At the foot of an upper bunk, a rail joins two posts, carries the deck's centre beam and holds up the guard beside the entrance. Heights are from the floor; y is from the bed's centreline, positive to the rear.

- Post faces at y = ±430. The posts can be bored to suit; 100 mm screws leave 35 for the rail.
- Beam bracket on the inner face, beam underside at 886. Screws at y ±16, height 903, and y ±48, heights 896 and 911. Load up to 1,200 N.
- Guard upright on the outer face at y −67.5. Its 7 mm screws pass through the rail at y −83.5 and −51.5, heights 928 and 975. A 4 mm screw enters from outside at y −67.5, height 935, 14 deep.
- The upright brings a 500 N outward push at height 1,229.
- A panel below ends at 880. The guard above starts at 1,062.5, and the gap must be 60 to 75.
- 2,000 a year.

Twist, more than weight, shapes this rail. The push acts 287.5 above the rail's middle, and 58 per cent of the twist goes to the nearer post. I put two 10 mm dowels in each end, 80 apart, so the twist puts 500 x 287.5 x 0.58 / 80 = 1,040 N on each. The push itself adds 500 x 0.58 / 2 = 145 N, which makes 1,185 N on the upper one. At 32 apart the twist alone would put 2,600 N on each.

That spacing needs a tall board. At 111 mm, from 886 to 997, the dowels keep 10.5 of wood to the edges and the gap to the guard is 65.5. The beam's load is then easy: 1,200 x 860 / 4 = 258 N·m on 21 x 111²/6 gives 6 MPa, a little more with the holes.

It is planed pine 21 thick, cut to 860, drilled in a jig and lacquered. One 5 mm pilot per end takes the screw that pulls the joint shut. The upright's four screws get 7.5 mm clearance holes, so they clamp the two pieces together. The bracket's outer pilots stop 3 mm short of the far face; its two middle ones go through.

The part in OpenSCAD (millimetres):

```openscad
// Guarded end rail. It also carries the stiffener, the guard's upright at the entrance.
//
// The origin is the middle of the rail, 941.5 above the floor.

$fn = 96;

SPAN_Y = 860;
BOARD = 21;
EASE = 2;
END_H = 111;
GUARD_H = 65;
DECK_Z = [3, 886];                      // undersides of the side rails
BORE_PITCH = 32;                        // between the upright's screws; the end screws sit half of it below the middle
END_DOWELS = [-40, 40];                 // far apart, against the twist that the foot guard puts on its end rail
FOOT_GUARD_L = 395;
STIFFENER_SCREW_Z = 935;
TIE_Z = [928, 975];
TAB_HOLES = [[-16, 17], [16, 17]];
EAR_HOLES = [for (y = [-48, 48], z = [10, 25]) [y, z]];
CLEAR_7 = 7.5;
PILOT_7 = 5;
PILOT_7_DEPTH = 42;
PILOT_4 = 2.6;
PILOT_DEPTH = 15;
BOARD_PILOT_DEPTH = 18;
RAIL_DOWEL = 10;
RAIL_DOWEL_L = 40;
IN_POST = 14;
BOTH = [-1, 1];
END_Z = DECK_Z[1] + END_H / 2;
HALF = BORE_PITCH / 2;
IN_RAIL = RAIL_DOWEL_L - IN_POST;
STIFFENER_Y = -SPAN_Y / 2 + FOOT_GUARD_L - GUARD_H / 2;
TIES = [for (s = BOTH, z = TIE_Z) [s * HALF, z]];
EPS = 0.01;

// A pine board with its four long edges eased.
module planed(x, y, z) {
    rotate([90, 0, 0])
        linear_extrude(y, center = true)
            offset(r = EASE)
                square([x - 2 * EASE, z - 2 * EASE], center = true);
}

// A hole into the end of a rail, s being the end's side
module end_bore(s, z, d, depth) {
    translate([0, s * (SPAN_Y / 2 + EPS), z])
        rotate([s * 90, 0, 0])
            cylinder(d = d, h = depth + EPS);
}

// A screw's pilot and the dowel holes in the end of a rail
module rail_end_bores(s, screw_z, dowel_z) {
    end_bore(s, screw_z, PILOT_7, PILOT_7_DEPTH);
    for (z = dowel_z)
        end_bore(s, z, RAIL_DOWEL, IN_RAIL);
}

// A hole through the board's thickness
module through_hole(y, z, d) {
    translate([0, y, z])
        rotate([0, 90, 0])
            cylinder(d = d, h = 2 * BOARD, center = true);
}

// A blind pilot into the board's face on side s
module face_pilot(s, y, z, depth) {
    translate([s * (BOARD / 2 + EPS), y, z])
        rotate([0, -s * 90, 0])
            cylinder(d = PILOT_4, h = depth + EPS);
}

// Its -x face is the inner one. The bracket's two middle pilots go through.
module end_rail() {
    difference() {
        planed(BOARD, SPAN_Y, END_H);
        for (s = BOTH)
            rail_end_bores(s, -HALF, END_DOWELS);
        for (p = TAB_HOLES)
            through_hole(p[0], p[1] - END_H / 2, PILOT_4);
        for (p = EAR_HOLES)
            face_pilot(-1, p[0], p[1] - END_H / 2, BOARD_PILOT_DEPTH);
    }
}

module stiffener_pilot() {
    face_pilot(1, STIFFENER_Y, STIFFENER_SCREW_Z - END_Z, PILOT_DEPTH);
}

module tie_holes() {
    for (p = TIES)
        through_hole(STIFFENER_Y + p[0], p[1] - END_Z, CLEAR_7);
}

difference() {
    end_rail();
    stiffener_pilot();
    tie_holes();
}
```
